Needed: the disc of a parking brake for a hand-swung forearm. It turns with the forearm's spindle, while the caliper stands still.

The spindle offers a flat seat with a 75 mm round land rising through it. Four M8 threads, 14 mm deep, lie on a 105 mm circle. The caliper's two pads are 30 mm across, centred 119.5 mm from the axis. Opened, they stand 9.55 mm apart, the fixed one, which is adjustable, 0.05 mm below the seat. The caliper's body closes the gap 143.5 mm from the axis. The elbow's block begins 23 mm above the seat.

Springs press the pads with 3.2 kN, and the brake has to hold 200 N m. It parks the arm and catches it in an emergency, so it hardly ever drags. Keep in mind that the shop air carries moisture and oil mist. We make 60 arms a year.

As the brake mostly parks, heat is no concern and plain S355 plate will do. The blank is laser-cut, then both faces are ground so that the pads do not rub when open. A thin zinc-flake coat keeps rust off.

With two faces and a friction of 0.35, still to be tested, the brake holds 2 × 0.35 × 3.2 kN × 0.1195 m = 268 N m, a third over the need. That is for clean, dry faces. The need takes a friction of 200/(2 × 3200 × 0.1195) = 0.26, and an oil film can bring it down to about 0.1, which holds only 76 N m. So the test must be made on zinc-coated faces that have stood in the oil mist, and nobody may rely on the brake until it shows at least 0.26 there.

The disc is 9 mm thick, which leaves 0.55 mm of play between the open pads: 0.5 mm above the disc and 0.05 mm below it. It is 275 mm across: the pads reach out to a radius of 134.5 mm, so they bear fully, with 3 mm over, and the rim stays 6 mm from the caliper's body.

The 75.3 mm bore centres on the land. Four 9 mm holes take M8 screws. At 268 N m each carries 268/(4 × 0.0525) = 1.3 kN sideways, which clamping friction can hold.

The part in FreeCAD (millimetres):

```python
"""Elbow disc."""

import math

import FreeCAD as App
import Part
from FreeCAD import Vector

CLEAR = {3: 3.4, 4: 4.5, 5: 5.5, 6: 6.6, 8: 9, 10: 11, 12: 13.5, 16: 17.5}


def polar(r, angle, z=0):
    return Vector(r * math.cos(math.radians(angle)), r * math.sin(math.radians(angle)), z)


def circle_of(d, count, z, start=0):
    return [polar(d / 2, start + 360 * k / count, z) for k in range(count)]


A3_LAND = 75
DISC_T = 9
DISC_D = 275
ELBOW_DISC_HOLES = [Part.makeCylinder(CLEAR[8] / 2, DISC_T, at) for at in circle_of(105, 4, 0, 45)]


def brake_disc(bore, holes):
    disc = Part.makeCylinder(DISC_D / 2, DISC_T)
    centre = Part.makeCylinder(bore / 2 + 0.15, DISC_T)
    return disc.cut([centre] + holes)


result = brake_disc(A3_LAND, ELBOW_DISC_HOLES)
Part.show(result)
```
